On a short carton conveyor, the roller ends and, on one side, their drive belts run beside the lane, within reach of fingers. One piece per side should cover them from above and from the lane, and also guide the cartons.

Heights are from the roller axes, widths inward from the rail's outer face. The rail is 4 mm thick and 810 mm long between end plates, with its top at +36 mm. Three M4 threads sit in its outer face at +27 mm, in the middle and 300 mm to each side. Ten rollers, Ø50, stand 75 mm apart, centred on the length. The lane begins at 50 mm. On the belts' side a guard sheet below, in the same plane, ends at −0.5 mm.

On one side, an adjustable carton guide stands on top of the cover, on two 40 × 30 mm steel blocks centred 24 mm in. The cover must lift off with the rollers in place. 400 a year.

A channel turned upside down does both jobs: its top covers the belts and its inner leg is the lane's edge. It is laser-cut from 2 mm DC01 and bent twice.

The inner leg has to pass between the rollers, so it is a comb. Its cut-outs are 54 mm across, which leaves 2 mm round each roller, too little for a finger. They are centred on the roller axes, and the leg ends 0.5 mm above them. The cut-outs are therefore open at their widest, and the cover drops on or lifts off with the rollers in place. On the belts' side the leg's edge meets the guard sheet below with a 1 mm gap.

The top lies at +40 mm, 15 mm over the rollers, so even a low carton is guided. It is wide enough for the guide's blocks to be welded flat on it, between the bends.

The short outer leg hangs over the rail and takes three screws. Its 5.5 mm holes give M4 play for bending errors. At 808 mm long, the cover has 1 mm free at each end.

The part in build123d (millimetres):

```python
"""Rail cover. Screwed to the rail; its inner leg is a comb over the rollers, and guides the carton.

x = 0 is the rail's outer face, with the lane toward -x; z = 0 is the floor, 630 mm under the roller axes."""

from collections import namedtuple
from math import radians, sin, tan
from build123d import *

PITCH = {3: 0.5, 4: 0.7, 5: 0.8, 6: 1.0, 8: 1.25, 10: 1.5, 12: 1.75, 16: 2.0, 20: 1.5}  # M20 x 1.5: IEC 60423 gland thread
TAP_DRILL = {3: 2.5, 4: 3.3, 5: 4.2, 6: 5.0, 8: 6.8, 10: 8.5, 12: 10.2, 16: 14.0, 20: 18.5}
CLEAR = {3: 3.4, 4: 4.5, 5: 5.5, 6: 6.6, 8: 9.0, 12: 13.5, 16: 17.5}
SHEET = 2
BEND_R = 2
CONVEYOR_L = 810
SIDE_FLANGE = 48
HOOD_Z, HOOD_SCREW_Z, HOOD_SCREWS_Y = (646, 670), 657, (-300, 0, 300)
ROLLERS, ROLLER_PITCH, ROLLER_D, ROLLER_Z, ROLLER_GAP = 10, 75, 50, 630, 2


class Bore(namedtuple("Bore", "at along d depth thread sink kind fine", defaults=(0, 0, "drill", 0))):
    pitch = property(lambda h: h.fine or PITCH[h.d])
    core = property(lambda h: h.d - h.fine if h.fine else TAP_DRILL[h.d])


def rod(d, start, end, plane=Plane.XY):
    return Solid.make_cylinder(d / 2, abs(end - start), plane.offset(min(start, end)))


def cutters(holes):
    """What drills, taps and countersinks take out; threads are plain, at the major diameter."""
    solids = []
    for h in holes:
        mouth = Plane(h.at, z_dir=h.along)
        if h.sink:
            solids.append(spun([(0, 0), (h.sink / 2, 0), (h.d / 2, (h.sink - h.d) / 2), (h.d / 2, h.depth), (0, h.depth)], mouth))
        else:
            solids.append(rod(h.d, 0, h.thread or h.depth, mouth))
        if 0 < h.thread < h.depth:
            solids.append(rod(h.core, h.thread, h.depth, mouth))
    return solids


def bends(points, closed=True):
    """Start, middle and end of the arc at each corner (point, radius); a corner without a radius gives one point."""
    out = []
    for k, (p, r) in enumerate(points):
        if not r or not closed and k in (0, len(points) - 1):
            out.append([p])
            continue
        a, b = (points[k - 1][0] - p).normalized(), (points[(k + 1) % len(points)][0] - p).normalized()
        half = radians(a.get_angle(b)) / 2
        out.append([p + a * (r / tan(half)), p + (a + b).normalized() * (r / sin(half) - r), p + b * (r / tan(half))])
    return out


def outline(points):
    """A face through corners (x, y) or (x, y, radius)."""
    if sum(p[0] * q[1] - q[0] * p[1] for p, q in zip(points, points[1:] + points[:1])) < 0:
        points = points[::-1]
    arcs, edges = bends([(Vector(p[0], p[1]), p[2] if len(p) > 2 else 0) for p in points]), []
    for arc, following in zip(arcs, arcs[1:] + arcs[:1]):
        if len(arc) == 3:
            edges.append(Edge.make_three_point_arc(*arc))
        if (following[0] - arc[-1]).length > 1e-6:
            edges.append(Edge.make_line(arc[-1], following[0]))
    return Face(Wire(edges))


def strip(line, t, r):
    """The section of a bent sheet: line is its outer face, the metal lies to its right, and it bends to the right."""
    p, inner = [Vector(*q) for q in line], []
    normals = [Vector((b - a).Y, -(b - a).X).normalized() for a, b in zip(p, p[1:])]
    for q, a, b in zip(p, normals[:1] + normals, normals + normals[-1:]):
        inner.append(q + (a + b) * (t / (1 + a.dot(b))))
    side = lambda row, radius: [(q.X, q.Y, radius if 0 < k < len(row) - 1 else 0) for k, q in enumerate(row)]
    return outline(side(p, r + t) + side(inner, r)[::-1])


def spun(points, plane=Plane.XY):
    """A solid of revolution about the plane's z, from corners (radius, z) or (radius, z, corner radius)."""
    return Solid.revolve(Plane.XZ * outline(points), 360, Axis.Z).moved(plane.location)


ROLLER_YS = [(k - (ROLLERS - 1) / 2) * ROLLER_PITCH for k in range(ROLLERS)]
HOOD_LINE = [(-SIDE_FLANGE - SHEET, ROLLER_Z + 0.5), (-SIDE_FLANGE - SHEET, HOOD_Z[1]), (SHEET, HOOD_Z[1]), (SHEET, HOOD_Z[0])]

with BuildPart() as hood:
    extrude(Plane.XZ * strip(HOOD_LINE, SHEET, BEND_R), CONVEYOR_L / 2 - 1, both=True)
    add(cutters([Bore((-SIDE_FLANGE, y, ROLLER_Z), (-1, 0, 0), ROLLER_D + 2 * ROLLER_GAP, SHEET) for y in ROLLER_YS]
                + [Bore((0, y, HOOD_SCREW_Z), (1, 0, 0), CLEAR[5], SHEET) for y in HOOD_SCREWS_Y]), mode=Mode.SUBTRACT)

result = hood.part
```
